Cleaner reaches our washing brush through a soft PVC hose, 12 mm outside and 8 mm bore. This part joins that hose to the hollow plastic handle, and the stowed brush hangs by it.

Datum is the handle's end face, 14 mm across. From there an M10 x 1 thread goes 24 mm into the handle. Above it, a fork of 2 mm spring wire grips the part from the side. Its jaws close to 12 mm, the wire's centre is 27 mm above the datum, and the plate that carries it is 24 mm from the brush's axis. The brush hangs bristles down. The hose comes on above the fork.

At least 3 L/min must pass, from a supply of 0.5 bar that can rise to 0.57 bar, with little lost here. The hose has to hold at that pressure, yet pull off by hand when a worn brush is changed. Plan for 3,000 a year.

Thread, hanging neck and hose barb lie on one axis, so the part is turned from bar. Brass C360 cuts fast and doesn't rust in the cleaner.

The barb has three ridges of 9.5 mm on an 8 mm stem. They stretch the 8 mm hose by 1.5 mm and hold it without a clamp. The pressure pushes it off with only 0.057 x 71 mm² = 4 N, and a hand can still pull it free. The tip tapers to 7.5 mm so that the hose starts easily.

Below the barb is a neck 12 mm in diameter for the fork. The 15 mm collar above it rests on the wire and carries the brush.

The 17 mm shoulder seats on the handle's end face, and the 22 mm stud fills most of the 24 mm thread. Its long engagement spares the plastic thread, and a relief under the shoulder lets the thread run out.

Through the 5 mm bore, 3 L/min flows at 2.5 m/s. That speed costs about 0.03 bar.

CAD program (OpenSCAD, mm):

```openscad
// Brush inlet.

$fn = 96;

M10F = [10, 1];
CLIP_GRIP = 12;
INLET = [[8.8, -22], [M10F[0], -21.4], [M10F[0], 0], [17, 0], [17, 19], [15, 20], [15, 33], [9.5, 33], [9.5, 46], [7.5, 50]];
INLET_BORE = 5;
INLET_RELIEF = [8.4, -2, 0];
INLET_NECK = [CLIP_GRIP, 20, 28];
INLET_BARBS = [for (z = [33, 37.5, 42]) [8, z, z + 3]];  // three ridges bite into the hose

eps = 0.01;

// A solid of revolution about z, from an outline of [diameter, z] points.
module turned(outside) {
    rotate_extrude()
        polygon(concat(
            [[0, outside[0][1]]],
            [for (p = outside) [p[0] / 2, p[1]]],
            [[0, outside[len(outside) - 1][1]]]
        ));
}

module rod(d, z0, z1) {
    translate([0, 0, z0])
        cylinder(d = d, h = z1 - z0);
}

// A ring cutter, from [diameter left standing, z0, z1].
module groove(size) {
    rotate_extrude()
        translate([size[0] / 2, size[1]])
            square([10, size[2] - size[1]]);
}

difference() {
    turned(INLET);
    groove(INLET_RELIEF);
    groove(INLET_NECK);
    for (barb = INLET_BARBS)
        groove(barb);
    rod(INLET_BORE, INLET[0][1] - eps, INLET[len(INLET) - 1][1] + eps);
}
```
